A wrist motor comes with a hollow shaft, and we need to hang a belt pulley on it. Datum: the motor's flange face, with distances counted outward.

The motor's bore is 12 mm with a 4 mm keyway, and goes 32 mm deep behind the face. The pulley has a 12 mm bore with a 4 mm keyway; it is 20 mm wide and must sit between 46 and 66 mm, in line with its partner. The belt's middle is at 55.5 mm. Nothing supports the outer end.

Peak torque is 15 N m at up to 2,560 rpm, and it reverses all day. The belt pulls sideways with up to about 700 N at that torque. Any play would show at the tool. 400 a year.

With both bores at 12 mm, ground and hardened shafting fits as bought. Its skin is too hard for a saw, so it is cut to 98 mm with an abrasive wheel, ground to a 0.3 mm chamfer at both ends and given two key seats with a carbide cutter; nothing else needs machining.

It fills the motor's bore to its full 32 mm and ends flush with the pulley at 66 mm. The belt's pull bends it most at the mouth of the bore: 700 N × 55.5 mm / 170 mm³ = 230 MPa at peak. Torsion adds 44 MPa. So both key seats stay away from that section. One ends 10 mm inside the bore, the other starts 48 mm outside, and the full 12 mm carries the bending.

The seats are 16 mm long and 2.5 mm deep, for 4 × 4 keys. Keys alone would leave a little play on each reversal, so retaining compound also bonds the shaft in both bores.

The model, in build123d:

```python
"""Long motor stub."""

import math
from collections import namedtuple
from build123d import *

ARM_RISE, ARM_LENGTH = 145, 820
JOURNAL = 0.01
LEAD_IN, REAM_STOCK, DRILL_POINT = 0.5, 0.3, 0.3
LEAD_SLOPE = math.tan(math.radians(30))
PITCH = {3: 0.5, 4: 0.7, 5: 0.8, 6: 1, 8: 1.25, 10: 1.5, 12: 1.75, 16: 2}
CIRCLIPS = {25: (23.9, 1.3, (3, 4.4)), 35: (33, 1.6, (3.9, 5.6))}  # DIN 471: the groove's diameter and width, and the heights of the ring's back and lugs
KEY, KEY_SEAT, SHORT_KEY, LONG_KEY = 4, 2.5, 10, 16  # DIN 6885 A 4 x 4; the thin-walled tubes carry the same torque as the 12 mm shafts, and take the same key
UP = (0, 0, 1)
DOWN = (0, 0, -1)
FRONT = (1, 0, 0)
BACK = (-1, 0, 0)
LEFT = (0, 1, 0)
CENTRE = [(0, 0)]


def face(out, x=0, y=0, z=0):
    """The plane of a face through (x, y, z) that looks toward out."""
    return Plane((x, y, z), x_dir=LEFT if out[0] else FRONT, z_dir=out)


Pocket = namedtuple("Pocket", "name side w h r depth stock cored lead", defaults=(0, 0, 0))
Holes = namedtuple("Holes", "name side at d depth kind stock fine", defaults=("drill", 0, 0))  # kind: drill, blind, tap, tap through, thread, ream, ream blind, dowel, counterbore, notch


def pitch(holes):
    return holes.fine or PITCH.get(holes.d, 0)


NOTCH_D = 5
CYCLO_LENGTH = 50
ARM_REAR = -245
BELT_CASE = (-223, -172)
TUBE_BEARING = face(BACK, BELT_CASE[1] + 1, 0, ARM_RISE)
FORK_REAR = -320
CROSS_X = -250
A4_FACE = FORK_REAR + 3 - CYCLO_LENGTH
A5_FACE = 60
BEARING_IN = 39
CARTRIDGE_OUT = 63
SLEEVE_IN = 25
PULLEY_WIDTH = 20
SMALL_SHIM = 0.5
SHAFT_D = 12
SLEEVE_D = 25
SLEEVE_BORE = 15
TUBE_D = 35
NEEDLE_OD = 16
NEEDLE_SEAT = 11
NEEDLE_BORE = NEEDLE_OD - 0.03  # R6
Mitre = namedtuple("Mitre", "module teeth width bore front back hub land")
SMALL_MITRE = Mitre(1.5, 24, 7, SHAFT_D, 12, 23, 20, 17)
SMALL_SEAT = SMALL_MITRE.back + SMALL_SHIM
THRUST_FLOOR = SMALL_SEAT + 5
OUTER_PULLEY = CARTRIDGE_OUT + PULLEY_WIDTH + 1
A4_PULLEY_X, A6_PULLEY_X, MOTOR_BORE = -179, -200, 36
A4_TUBE = (A4_PULLEY_X - 10, ARM_LENGTH + A4_FACE + 25)
A6_TUBE = (A6_PULLEY_X - PULLEY_WIDTH, ARM_LENGTH + CROSS_X - SLEEVE_IN)
A5_SHAFT = (ARM_REAR - MOTOR_BORE + 5, ARM_LENGTH + CROSS_X - SMALL_MITRE.front)
Shaft = namedtuple("Shaft", "d bore start end keys needles taps grooves", defaults=((), (), ()))
SMALL_KEY_AT, LARGE_KEY_AT, INNER_KEY_AT, OUTER_KEY_AT = (18, SHORT_KEY), (32, SHORT_KEY), (CARTRIDGE_OUT + 10, LONG_KEY), (OUTER_PULLEY + 10, LONG_KEY)
CROSS_AT = ARM_LENGTH + CROSS_X
TUBE_END, SLEEVE_END, CROSS_END, PIVOT_END = CROSS_AT - A6_TUBE[0], CARTRIDGE_OUT + PULLEY_WIDTH, SMALL_SEAT + 15.5, -A5_FACE - 26
SHAFTS = {
    "Outer tube": Shaft(TUBE_D + JOURNAL, 27, *A4_TUBE, [(A4_TUBE[0] + 9, LONG_KEY), (A4_TUBE[1] - 12, LONG_KEY)], grooves=[TUBE_BEARING.origin.X + 14]),
    "Middle tube": Shaft(SLEEVE_D + JOURNAL, SLEEVE_BORE, SMALL_SEAT, TUBE_END, [(BEARING_IN - SHORT_KEY / 2, SHORT_KEY), (TUBE_END - 10, LONG_KEY)],
                         [(THRUST_FLOOR, THRUST_FLOOR + NEEDLE_SEAT), (TUBE_END - NEEDLE_SEAT, TUBE_END)], grooves=[CARTRIDGE_OUT]),
    "Inner shaft": Shaft(SHAFT_D, 0, SMALL_MITRE.front, CROSS_AT - A5_SHAFT[0], [SMALL_KEY_AT, (CROSS_AT - A5_SHAFT[0] - 14, LONG_KEY)]),
    "Cross shaft": Shaft(SHAFT_D, 0, -OUTER_PULLEY - PULLEY_WIDTH, CROSS_END, [SMALL_KEY_AT, (-OUTER_PULLEY - 10, LONG_KEY)], taps=[Holes("end screw", face(UP, z=CROSS_END), CENTRE, 5, 10, "tap")]),
    "Pivot shaft": Shaft(SHAFT_D, 0, PIVOT_END, OUTER_PULLEY + PULLEY_WIDTH, [(PIVOT_END + 17, LONG_KEY), OUTER_KEY_AT], taps=[Holes("end screw", face(DOWN, z=PIVOT_END), CENTRE, 4, 8, "tap")]),
    "Long motor stub": Shaft(SHAFT_D, 0, 4 - MOTOR_BORE, A4_PULLEY_X - ARM_REAR, [(18 - MOTOR_BORE, LONG_KEY), (A4_PULLEY_X - ARM_REAR - 10, LONG_KEY)]),
    "Short motor stub": Shaft(SHAFT_D, 0, 4 - MOTOR_BORE, A6_PULLEY_X - ARM_REAR, [(18 - MOTOR_BORE, LONG_KEY), (A6_PULLEY_X - ARM_REAR - 10, LONG_KEY)]),
    "Gear sleeve": Shaft(SLEEVE_D + JOURNAL, SLEEVE_BORE, SLEEVE_IN, SLEEVE_END, [LARGE_KEY_AT, INNER_KEY_AT], [(SLEEVE_IN, SLEEVE_END)])}


def rod(side, d, z0, z1, at=(0, 0)):
    """A cylinder square to a face, from z0 to z1 above it."""
    return Solid.make_cylinder(d / 2, abs(z1 - z0)).moved(side.location * Pos(*at, min(z0, z1)))


def outline(w, h, r):
    with BuildSketch() as sketch:
        if 2 * r < min(w, h):
            RectangleRounded(w, h, r) if r else Rectangle(w, h)
        else:
            Circle(r) if w == h else SlotOverall(max(w, h), 2 * r, rotation=0 if w > h else 90)
    return sketch.face()


def slab(side, w, h, r, z0, z1, at=(0, 0)):
    """A block with round corners, square to a face."""
    return Solid.extrude(outline(w, h, r), (0, 0, abs(z1 - z0))).moved(side.location * Pos(*at, min(z0, z1)))


def turned(profile, side=Plane.XY, round_off=()):
    """A solid of revolution from its (diameter, z) outline; round_off lists (corner's number, radius)."""
    with BuildPart() as part:
        with BuildSketch(Plane.XZ) as half:
            Polygon(*[(d / 2, z) for d, z in profile], align=None)
            for k, r in round_off:
                fillet(half.vertices().sort_by_distance((profile[k][0] / 2, profile[k][1], 0))[0], r)
        revolve(axis=Axis.Z)
    return part.solid() if side == Plane.XY else part.solid().moved(side.location)


def chamfered(profile, *corners, size=LEAD_IN):
    """The (diameter, z) outline with lead-ins on the corners of those numbers."""
    out = []
    for k, (d, z) in enumerate(profile):
        for d1, z1 in (profile[k - 1], profile[(k + 1) % len(profile)]) if k in corners else ():
            run = math.hypot((d1 - d) / 2, z1 - z)
            out.append((d + (d1 - d) * size / run, z + (z1 - z) * size / run))
        out += [(d, z)] * (k not in corners)
    return out


def drill_depth(holes):
    """How deep the drill's full diameter goes."""
    return holes.depth + {"tap": 3 * pitch(holes), "dowel": 1}.get(holes.kind, 0)


def cut(*tools):
    add(list(tools), mode=Mode.SUBTRACT)


def machine(features):
    """Takes pockets and holes out of the part that is being built."""
    pockets = [turned([(0, -f.depth), (f.w, -f.depth), (f.w, -f.lead), (f.w + 2 * f.lead * LEAD_SLOPE, 0), (0, 0)], f.side) if f.lead else slab(f.side, f.w, f.h, f.r, -f.depth, f.stock)
               for f in features if isinstance(f, Pocket)]
    holes = []
    for f in (f for f in features if isinstance(f, Holes)):
        core = f.d - (pitch(f) if f.kind == "tap" else REAM_STOCK)
        mouth = [(NOTCH_D, 0), (f.d, (f.d - NOTCH_D) / 2)] if f.kind == "notch" else [(f.d, f.stock)]
        run_out = [(core, -f.depth), (core, -drill_depth(f))] * (drill_depth(f) > f.depth)
        hole = turned([(0, f.stock), *mouth, (f.d, -f.depth), *run_out, (0, -drill_depth(f) - DRILL_POINT * f.d * f.kind.endswith(("blind", "notch")))][::-1])
        holes += [hole.moved(f.side.location * Pos(*p)) for p in f.at]
    if pockets + holes:
        cut(*pockets, *holes)


def finished(blank, features, *rooms):
    with BuildPart() as part:
        add(blank)
        for room in rooms:
            cut(room)
        machine(features)
    return part.part


XY = Plane.XY


def key_seats(shaft):
    return [Pocket("key seat", face(FRONT, shaft.d / 2, 0, z), KEY, length, KEY / 2, KEY_SEAT) for z, length in shaft.keys]


def shaft_profile(shaft):
    return chamfered([(shaft.bore, shaft.start), (shaft.d, shaft.start), (shaft.d, shaft.end), (shaft.bore, shaft.end)], 1, 2, size=0.3)


def ring(outside, inside, z0, z1):
    return turned([(inside, z0), (outside, z0), (outside, z1), (inside, z1)])


name = "Long motor stub"

shaft = SHAFTS[name]

result = finished(turned(shaft_profile(shaft)), [*key_seats(shaft), *shaft.taps], *[rod(XY, NEEDLE_BORE, *span) for span in shaft.needles],  # HK1210 seats
                *[ring(shaft.d + 1, CIRCLIPS[round(shaft.d)][0], z, z + CIRCLIPS[round(shaft.d)][1]) for z in shaft.grooves])
```
